A slipping clutch on a robot joint's motor shaft has two driven faces. Each is one of these parts, with a dry friction washer bonded to it.
- Shaft Ø45, turned down to 44.9 mm where the part slides, with a keyway 5 mm wide and, from Ø45, 1.8 mm deep that must drive the part.
- Friction washer: 45.4 x 55 x 0.5 mm, bonded to one side.
- The other side meets a wave spring of 55 mm outside diameter, or a circlip.
- The part must slide along the shaft as the spring moves.
- Clamping force 280 N; friction 0.3 to 0.45, so up to 3.2 Nm goes through each part.
- At most 1 mm of shaft length is free for it.
- A brake pin rises 51 mm from the shaft's axis; stay clear of it.
- Make 20,000 a year.

Flat, thin and needed by the ten thousand: this is a stamping. The outside is 55 mm, the same as the friction washer, so the lining is backed all over, save for 0.3 mm of its inner edge at two small notches beside the tab. The bore is 45.2 mm, which slides on the shaft. Thickness is 0.76 mm.

One inward tab, 4.8 mm wide, reaches 1.7 mm into the keyway and clears its floor by 0.1 mm. It carries all the torque: 3.2 Nm at a radius of 21.8 mm is about 147 N. Its corners are rounded by 0.6 mm and a round notch of 0.4 mm radius is cut at each side of its root, so only about 0.67 mm of flank bears. On 0.51 mm² that is about 290 MPa. Repeated slips would peen soft steel there, so I use C45 and harden it after stamping. The notches are round, which keeps cracks from starting at the tab's root, and at 0.8 mm across they are no narrower than the sheet is thick, which spares the punch.

Plain fillets of 0.3 mm at the root would not fit a sharp-edged keyway: from the middle, the tab would move only about 0.04 mm sideways before they met the keyway's edges, so the flank couldn't cross its 0.1 mm of play to the keyway's wall. Under torque an edge would ride up on a fillet and could wedge the part, which must slide. The notches leave room for both edges, so the flank lies flat on the wall and the shaft needs no chamfer there.

The model, in build123d:

```python
"""Large shim."""

import math
from dataclasses import dataclass
from functools import cache
from build123d import *

UPPER_PLANE = 176
PITCH = {2: 0.4, 3: 0.5, 4: 0.7, 5: 0.8, 6: 1.0, 8: 1.25, 12: 1.75}
STOCK = 0.4


@dataclass(frozen=True)
class Seam:
    """A screwed connection: a sleeve over a spigot, radial countersunk screws, and two rings over their heads."""
    name: str
    outer: float
    spigot: float
    stop: float  # the shoulder that the sleeve stops on
    length: float
    screw: int
    screw_length: int
    count: int

    seat = property(lambda s: s.outer - 2)
    head = property(lambda s: s.seat / 2 - 0.3)
    bore = property(lambda s: 2 * math.floor(s.head - s.screw_length))
    ring_bore = property(lambda s: round(s.seat / (1 + RING_STRETCH), 1))


LARGE_SEAM = Seam("Large", 149, 139, 143.5, 12, 4, 12, 16)
SEAM_GAP = 0.5
RING_STRETCH = 0.015
RIM_SLANT, RIM_ABOVE_PORT = 17, 1.5
WEB = 4
PILOT = 2
ROTARY_RING = 4
BEARING_WIDTH = 7
AIR_GAP = 0.5
RETAINER_GROOVE = (0.6, 0.9)
RETAINER_LAND = 1.2
SHIELD_GAP, SHIELD, WAVE_WASHER, SHIM, LINING, STAR = 0.8, 0.76, 1.8, 0.76, 0.5, 1.52  # the brake's stack; a lined shim lies on each side of the star
CLUTCH_FACE = 5
KEYWAY, KEYWAY_DEPTH, TAB_PLAY = 5, 1.8, 0.1  # in the motor shaft, for the tabs of shield and shims
PIN_LENGTH = 13.5
PIN_HEAD = 12
PIN_CLEAR = 2
BUFFER_DEPTH = 10
WELL_DEPTH = 36
WELL_FLOOR = 7
SPRING_FITTED = 7.5
ENCODER_RING = 4
READER = (12, 14, 3)
OUTPUT_READER = (6, 12, 8)
RING_SETTING = 1.2
LOW_POST, CARRIER, SPACER, BOARD, BOARD_POST, GUIDE = 18, 3.04, 3, 1.6, 12, 1.52
NOTCH_INSET = 2  # the notches end so far inside the brake pin's circle, clear of the star
BUSHING_WALL = 2


@dataclass(frozen=True)
class Module:
    """One size of joint. Z runs from the output to the cap, X to the side port; the origin is where their axes cross."""
    name: str
    seam: Seam
    radius: float
    mouth: float
    port: float
    top: float
    blend: float
    cap_screws: int
    cap_post: float
    skirt: float  # the housing's mouth over the output flange
    gear_size: int  # hat-type strain wave unit with its crossed roller bearing
    gear: float
    gear_circle: float
    gear_width: float
    ring: float
    ring_circle: float
    teeth: float
    screw: int
    gear_screw: int
    ring_screw: int
    ring_screws: int
    stator: float  # frameless motor
    stator_bore: float
    stack: float
    winding: float
    shaft: float
    shaft_bore: float
    bearing: float
    front_bearing: tuple  # outside, width
    circlip: tuple  # DIN 471: groove, its width, thickness
    lugs: tuple  # DIN 471: their height, the ring's greatest width, their holes
    wave: tuple  # the brake's spring: outside, strip, free height, newtons as fitted
    tube: float
    tube_bore: float
    tube_bearing: float
    grommet: float  # its bore, which grips the bus at the wire tube
    bushing: float  # the same at the carrier plate
    post: float  # radius of the standoffs and cap screws
    pin: float  # radius of the brake pin
    star_overlap: float  # the star's arms reach so far past the edge of the pin's head, and pass inside the standoffs
    board: float  # radius
    bridge: float  # radius of its transistors
    motor_plug: float  # radius
    reader_at: float  # degrees from the side port
    output_reader_at: float
    dowels_at: tuple
    leads_at: float
    pad_at: float
    bus_plugs: tuple  # radius and angle of the plug toward the port, and toward the wire tube

    rim = property(lambda j: j.radius + RIM_ABOVE_PORT - j.radius * math.tan(math.radians(RIM_SLANT)))
    seal_bore = property(lambda j: j.seam.stop + 0.5)
    seal_land = property(lambda j: j.seal_bore - 2 * ROTARY_RING)
    seal_floor = property(lambda j: -j.mouth + j.skirt + 0.5)
    stop = property(lambda j: -j.mouth - SEAM_GAP)
    posts = property(lambda j: tuple(360 * (k + 0.5) / j.cap_screws for k in range(j.cap_screws)))
    ring_face = property(lambda j: -j.mouth + j.skirt - PILOT)
    nose = property(lambda j: j.ring_face - j.front_bearing[1])
    flange_floor = property(lambda j: j.stop - j.seam.length / 2 + j.seam.screw / 2 + 1)
    gear_face = property(lambda j: -j.mouth + j.skirt + j.screw + 1)
    shoulder = property(lambda j: j.gear_face + j.gear_width)
    thread = property(lambda j: j.gear_screw - j.gear_width + 2 * PITCH[j.screw])
    boss_top = property(lambda j: j.shoulder + j.thread + j.screw + 2)
    cam_end = property(lambda j: j.ring_face + 4 * j.screw + 2)
    stack_start = property(lambda j: j.shoulder + 1 + j.winding)
    stack_end = property(lambda j: j.stack_start + j.stack)
    bulkhead = property(lambda j: j.stack_end + max(j.winding + 2, 8))
    deck = property(lambda j: j.bulkhead + WEB)
    rear_bearing = property(lambda j: j.deck - 2 - BEARING_WIDTH)
    boss = property(lambda j: j.rear_bearing - RETAINER_GROOVE[1] - RETAINER_LAND)
    shield = property(lambda j: j.deck + SHIELD_GAP)
    star = property(lambda j: j.shield + SHIELD + WAVE_WASHER + SHIM + LINING)
    shims = property(lambda j: (j.star - LINING - SHIM, j.star + STAR + LINING))
    linings = property(lambda j: (j.star - LINING, j.star + STAR))
    clip = property(lambda j: j.shims[1] + SHIM)
    star_tip = property(lambda j: j.pin - PIN_HEAD / 2 + j.star_overlap)
    buffer = property(lambda j: j.deck - BUFFER_DEPTH)
    well = property(lambda j: max(j.deck - WELL_DEPTH, j.shoulder + WELL_FLOOR))
    pin_floor = property(lambda j: j.deck + PIN_CLEAR - PIN_LENGTH - SPRING_FITTED)
    post_seat = property(lambda j: j.deck - STOCK)
    carrier = property(lambda j: j.post_seat + LOW_POST)
    shaft_end = property(lambda j: j.carrier - READER[2] - AIR_GAP)
    reader = property(lambda j: j.shaft / 2 + 8)
    output_reader = property(lambda j: (j.tube_bearing + OUTPUT_READER[0]) / 2 + 0.3)
    board_under = property(lambda j: j.carrier + CARRIER + SPACER)
    board_top = property(lambda j: j.board_under + BOARD)
    guide = property(lambda j: j.board_top + BOARD_POST)
    output_ring = property(lambda j: j.carrier + CARRIER + OUTPUT_READER[2] + AIR_GAP)
    tube_end = property(lambda j: j.output_ring + ENCODER_RING + RING_SETTING)
    cap_floor = property(lambda j: j.guide + GUIDE + j.cap_post)
    notch = property(lambda j: j.pin - NOTCH_INSET)
    bushing_hole = property(lambda j: j.bushing + 2 * BUSHING_WALL)
    bushing_at = property(lambda j: j.board - 1 - j.bushing_hole / 2)
    grease_ring = property(lambda j: j.teeth + 3)


LARGE = Module("Large", LARGE_SEAM, radius=75.5, mouth=77, port=UPPER_PLANE - 77 - SEAM_GAP, top=95, blend=10, cap_screws=6, cap_post=15, skirt=7.5,
               gear_size=32, gear=142, gear_circle=132, gear_width=30, ring=110, ring_circle=100, teeth=81, screw=5, gear_screw=40, ring_screw=20, ring_screws=12,
               stator=100, stator_bore=66, stack=40, winding=7, shaft=45, shaft_bore=36, bearing=58, front_bearing=(58, 7), circlip=(42.5, 1.85, 1.75), lugs=(6.7, 4.7, 2.5), wave=(55, 0.5, 3.7, 280),
               tube=25, tube_bore=21, tube_bearing=32, grommet=4, bushing=4, post=62, pin=57, star_overlap=3.5, board=68, bridge=31, motor_plug=47.5, reader_at=240, output_reader_at=90, dowels_at=(60, 300),
               leads_at=180, pad_at=180, bus_plugs=((46, 0), (42, 60)))


def keyway_floor(j):
    return j.shaft / 2 - KEYWAY_DEPTH


def keyed_disc(j, outer):
    """A face of the brake's clutch; the shaft drives it by its tab."""
    bore = j.shaft / 2 + TAB_PLAY
    with BuildSketch() as disc:
        Circle(outer / 2)
        Circle(bore, mode=Mode.SUBTRACT)
        with Locations((keyway_floor(j) + TAB_PLAY, 0)):
            RectangleRounded(2 * KEYWAY_DEPTH, KEYWAY - 2 * TAB_PLAY, 0.6, align=(Align.MIN, Align.CENTER))
        with Locations(*[Vector(v) for v in disc.vertices() if abs(Vector(v).length - bore) < 0.01 and abs(v.Y) > 0.01]):
            Circle(0.4, mode=Mode.SUBTRACT)  # notches at the tab's root clear the keyway's sharp edges
    return disc.sketch


@cache
def make_shim(j):
    with BuildPart() as shim:
        extrude(keyed_disc(j, j.shaft + 2 * CLUTCH_FACE), amount=SHIM)
    return shim.part


result = make_shim(LARGE)
```
